Right half of a climbing robot's cover; it rocks with the wheels on its side. Datum: the robot's middle at floor level; x to the right, y to the rear, z up.

- Rests on four deck tabs at z 137: (49, ±71) and (224, ±62), with M4 screws from below.
- Wheels: 120 mm spheres at (136, ±95, 60).
- Inside: drives reach x 232 up to z 141 near y 0, and a screw reaches z 199 at (78, 0).
- Camera at (136, −57, 175) looks forward; its front is 64 × 21 mm. Its mount is 100 mm wide and lies at y −69 to −43, up to z 198.
- Stop button: 40 mm head at (136, 77), top at z 221, must stay free to press. Its bracket has a roof of 78 × 68 mm at z 189, over a board.
- The left half rocks the opposite way by up to 20°.
- Both halves rock about the line y 0, z 110. The frame between them does not: the shield over its boards spans x ±29 and y −79 to 82, up to z 182 with rounded upper corners, and a cable tie on it reaches z 195 at (33, 14).
- Tether, tool and safety line leave at the rear middle; the line's eye, on the frame, reaches z 145.
- Load: 250 N on the roof. Drips and spray.
- Room: x to 300, y ±175, z to 250.
- 20 a year.

Twenty a year rule out a mould, and the shape has wheel arches, a hood and inside posts, so it is printed in PA12 and painted gloss white.

The skin is 2.5 mm thick. Four 12 mm posts stand on the deck tabs and hold inserts for the M4 screws. Ribs of 3 mm under the roof lead a push of 250 N toward them; its bending is still to be tested.

The side facing the other half is open inside a narrow rim that ends 2 mm from the middle, so the halves can rock past each other. Flared arches clear the spheres, and the underside is open for wheels and belts.

A hood rises over the camera, with a window of 99 × 33 mm, wider than the camera's front. The button stands in a 46 mm hole, 3 mm clear all round, so the cover cannot hold it down. A rear opening lets tether, tool and safety line out.

The cover alone does not keep water out: drips can enter at the 4 mm seam, round the button and at the window. The frame's shield, the button's bracket and the camera's mount lie behind these openings to catch them; how well they do so on a wall is still to be tested. Spray from the wheels comes in through the open underside, and more can enter at the rear opening. The deck keeps it off the board above the rear wheel, but the drives stand open to it; whether they bear it is still to be tested.

The part in CadQuery (millimetres):

```python
"""Cover right."""

import math
import cadquery as cq

BALL_R, WHEEL_X = 60, 136
WHEEL_Y = 95  # half the wheelbase
DECK_Z = 134
DECK_T = 3
DECK_TOP = DECK_Z + DECK_T
DECK_SCREW_Y = (55, 77)
POST_X, POST_Y, POST_D = (49, 224), (71, 62), 12
POSTS = [(x, side * y) for x, y in zip(POST_X, POST_Y) for side in (-1, 1)]
RIB_Y, RIB_T, RIB_Z = (-33, 35), 3, 190
STOP_Y = DECK_SCREW_Y[1]
WALL = 2.5
SEAM, SEAM_R, EDGE_R, FLANGE = 2, 5, 6, 9
COVER_LEAN = (1, -0.02, 0.02)  # the section's normal: roof and front fall away a little toward the seam
COVER_SIDE = [(-51, 203, 7), (118, 212, 8), (131, 35, 26), (-120, 35, 20), (-132, 66, 32)]  # y, z, corner radius
COVER_FRONT = [(SEAM, 0, 0), (247, 0, 0), (256, 131, 18), (220, 156, 24), (214, 240, 0), (SEAM, 240, 0)]  # x, z, corner radius
SHOULDER_FALL = 4
SIDE_ARCH = [(-112, 22, 0), (-64, 50, 60), (-14, 90, 50), (52, 88, 22), (54, 22, 0)]
UNDERSIDE_X, UNDERSIDE_FRONT = 242, -121.5  # the opening runs out through the rear wall, which ends at full thickness, level with the axles
CHIN, CHIN_R = [(-10, -102), (45, -113), (100, -115)], 16
CHIN_EDGE = [(0, 70, 0), (18, 68, 20), (52, 86, 60), (81, 89, 0)]
ARCH_X = (79, 198)
BROW_AT, BROW_R, BROW_BLEND, BROW_FOOT = (140, 84, 71), 73, 10, 96
LIP_AT, LIP = (0, -131, 118), [(ARCH_X[0], -6, 0), (102, -14, 12), (142, 1, 55), (181, -12, 14), (ARCH_X[1], -4, 0)]
HOOD_W, HOOD_SIDE = 108, [(-84, 215, 0), (-30, 215, 0), (-30, 155, 0), (-70, 155, 0)]
WINDOW_W, WINDOW_Z, STOP_HOLE = 99, (166, 199), 46
TETHER_ARCH = (50, 180)  # half width and top


def polar(r, degrees):
    return r * math.cos(math.radians(degrees)), r * math.sin(math.radians(degrees))


def both(y, z):
    return [(-y, z), (y, z)]


def outline(corners, inset=0):
    """A polygon of (u, v, corner radius), drawn in by the inset, as a sketch."""
    points = [cq.Vector(u, v, 0) for u, v, _ in corners]
    following = points[1:] + points[:1]
    turn = math.copysign(1, sum(a.cross(b).z for a, b in zip(points, following)))
    drawn = []
    for i, (point, after) in enumerate(zip(points, following)):
        d0, d1 = (point - points[i - 1]).normalized(), (after - point).normalized()
        inward = cq.Vector(0, 0, 1).cross(d0 + d1) * (turn / (1 + d0.dot(d1)))
        corner = point + inward * inset
        r = corners[i][2]
        if r:
            r = max(r - inset, 0) if turn * d0.cross(d1).z > 0 else r + inset
        drawn.append((corner.x, corner.y, r))
    sketch = cq.Sketch().polygon([c[:2] for c in drawn + drawn[:1]])
    for u, v, r in drawn:
        if r:
            sketch = sketch.vertices(cq.selectors.NearestToPointSelector((u, v, 0))).fillet(r).reset()
    return sketch


def distance(shape, point):
    return shape.distance(cq.Vertex.makeVertex(*point))


def creases(part):
    """The edges at which two faces meet at an angle."""
    faces = part.faces().vals()
    found = []
    for edge in part.edges().vals():
        middle = edge.positionAt(0.5)
        normals = [f.normalAt(middle) for f in faces if any(edge.isSame(e) for e in f.Edges())]
        if len(normals) == 2 and normals[0].dot(normals[1]) < 0.97:
            found.append(edge)
    return found


SECTION = cq.Plane(
    origin=cq.Vector(*COVER_LEAN).normalized() * -20,
    xDir=(-COVER_LEAN[1], 1, 0),
    normal=COVER_LEAN,
)


def cover_body(t):
    """The right cover as a solid, t inside its skin."""
    front = (
        cq.Workplane(cq.Plane.named("XZ").rotated((-SHOULDER_FALL, 0, 0)))
        .workplane(offset=-200)
        .placeSketch(outline(COVER_FRONT, t))
        .extrude(400)
    )
    body = cq.Workplane(SECTION).placeSketch(outline(COVER_SIDE, t)).extrude(300).intersect(front)
    body = body.newObject([e for e in creases(body) if e.positionAt(0.5).x > WHEEL_X]).fillet(EDGE_R - t)

    # the upright chin between seam and wheel
    chin = [(x, y + t) for x, y in CHIN]
    body = body.cut(
        cq.Workplane("XY")
        .moveTo(*chin[0])
        .threePointArc(chin[1], chin[2])
        .lineTo(chin[2][0], -160)
        .lineTo(chin[0][0], -160)
        .close()
        .extrude(DECK_Z)
    )
    chin_top = min(creases(body), key=lambda e: distance(e, (*chin[1], BROW_FOOT)))
    body = body.newObject([chin_top]).fillet(CHIN_R - t)
    return body.newObject([e for e in creases(body) if e.BoundingBox().xmax < SEAM + t + 0.1]).fillet(SEAM_R - t)


def brow(t, skin, y, z):
    """The flared arch over one wheel, blended into the wall."""
    centre = cq.Vector(BROW_AT[0], y, z)
    wall = min(skin.faces("%PLANE").vals(), key=lambda f: distance(f, (centre.x, 1.2 * y, DECK_Z + 10)))
    normal = wall.normalAt()
    r, blend, height = BROW_R - t, BROW_BLEND + t, (wall.Center() - centre).dot(normal) - t - 0.1
    rise = math.degrees(math.asin((height + blend) / (r + blend)))
    foot, downhill = polar(r + blend, rise)[0], normal.cross(cq.Vector(-y, 0, 0))
    du, dv = polar(blend, 225 + rise / 2)
    return (
        cq.Workplane(cq.Plane(origin=centre, xDir=downhill, normal=downhill.cross(normal)))
        .moveTo(0, r)
        .threePointArc(polar(r, 45 + rise / 2), polar(r, rise))
        .threePointArc((foot + du, height + blend + dv), (foot, height))
        .lineTo(foot - 8, height - 8)
        .lineTo(0, height - 8)
        .close()
        .revolve(360, (0, 0, 0), (0, 1, 0))
        .intersect(
            cq.Workplane("XY", origin=(0, 0, BROW_FOOT - 4 * t)).box(800, 800, 400, centered=(True, True, False))
        )
    )


def hood(t, body):
    half = HOOD_W / 2 - t
    roof = body.faces("%PLANE").faces(">Z").val()
    above = cq.Workplane(cq.Plane(origin=roof.Center(), xDir=None, normal=roof.normalAt())).box(
        800, 800, 100, centered=(True, True, False)
    )
    solid = (
        cq.Workplane("YZ", origin=(WHEEL_X - half, 0, 0))
        .placeSketch(outline(HOOD_SIDE, t))
        .extrude(2 * half)
        .cut(above)
    )
    if not t:
        edges = [e for e in solid.edges().vals() if e.Center().y < -40 and e.Center().z > WINDOW_Z[0]]
        solid = solid.newObject(edges).fillet(2)
    return solid


def cover_posts():
    x, front = POSTS[0]
    return (
        cq.Workplane("XY", origin=(0, 0, DECK_TOP))
        .pushPoints(POSTS)
        .circle(POST_D / 2)
        .extrude(90)
        # ribs under the roof
        .union(cq.Workplane("XY", origin=(x, front, RIB_Z)).box(RIB_T, 200, 40, centered=(True, False, False)))
        .union(
            cq.Workplane("XY", origin=(0, 0, RIB_Z))
            .pushPoints([(x, y) for y in RIB_Y])
            .box(200, RIB_T, 40, centered=(False, True, False))
        )
        .intersect(cover_body(WALL / 2))
        # for an M4 heat-set insert
        .cut(cq.Workplane("XY", origin=(0, 0, DECK_TOP)).pushPoints(POSTS).circle(2.5).extrude(8))
    )


def cover_shell():
    skin, lining = cover_body(0), cover_body(WALL)
    shell, room = skin, lining
    for y, z in both(*BROW_AT[1:]):
        shell = shell.union(brow(0, skin, y, z))
        room = room.union(brow(WALL, skin, y, z))
    shell = shell.union(hood(0, skin))
    room = room.union(hood(WALL, lining))

    seam_side = (
        cq.Workplane(SECTION)
        .placeSketch(outline(COVER_SIDE, FLANGE))
        .extrude(32)
        .intersect(
            cq.Workplane("XY", origin=(0, CHIN[0][1] + FLANGE - 3, 0)).box(800, 800, 800, centered=(True, False, True))
        )
    )
    shell = shell.cut(room).cut(seam_side)

    # the open underside
    shell = shell.cut(
        cq.Workplane("XY", origin=(0, UNDERSIDE_FRONT, 0)).box(UNDERSIDE_X, 300, BALL_R, centered=False)
    )

    # the arch between the lobes
    shell = shell.cut(
        cq.Workplane("YZ", origin=(UNDERSIDE_X - 12, 0, 0)).placeSketch(outline(SIDE_ARCH)).extrude(40)
    )

    # the chin's edge and the wheel openings
    shell = shell.cut(
        cq.Workplane("XZ", origin=(0, 200, 0))
        .placeSketch(outline([*CHIN_EDGE, (CHIN_EDGE[-1][0], 0, 0), (0, 0, 0)]))
        .extrude(400)
    ).cut(
        cq.Workplane("XY", origin=(ARCH_X[0], 0, 0)).box(
            ARCH_X[1] - ARCH_X[0], 400, BROW_FOOT + 1, centered=(False, True, False)
        )
    )

    # the wave in the brows' lips
    lip = (
        cq.Workplane(cq.Plane(origin=LIP_AT, xDir=(1, 0, 0), normal=(0, -1, 1)))
        .workplane(offset=-32)
        .placeSketch(outline([*LIP, (ARCH_X[1], -40, 0), (ARCH_X[0], -40, 0)]))
        .extrude(64)
    )
    shell = shell.cut(lip).cut(lip.mirror("XZ"))

    # way out for tool, tether and safety line
    shell = shell.cut(
        cq.Workplane("XZ", origin=(0, WHEEL_Y, 0))
        .placeSketch(cq.Sketch().rect(2 * TETHER_ARCH[0], 2 * TETHER_ARCH[1]).vertices().fillet(12))
        .extrude(-50)
    )

    shell = shell.union(cover_posts())

    window = (
        cq.Workplane("XZ", origin=(WHEEL_X, -60, sum(WINDOW_Z) / 2))
        .placeSketch(cq.Sketch().rect(WINDOW_W, WINDOW_Z[1] - WINDOW_Z[0]).vertices().fillet(2))
        .extrude(40)
    )
    stop = cq.Workplane("XY", origin=(WHEEL_X, STOP_Y, COVER_SIDE[1][1] - 10)).circle(STOP_HOLE / 2).extrude(20)
    return shell.cut(window).cut(stop)


result = cover_shell()
```
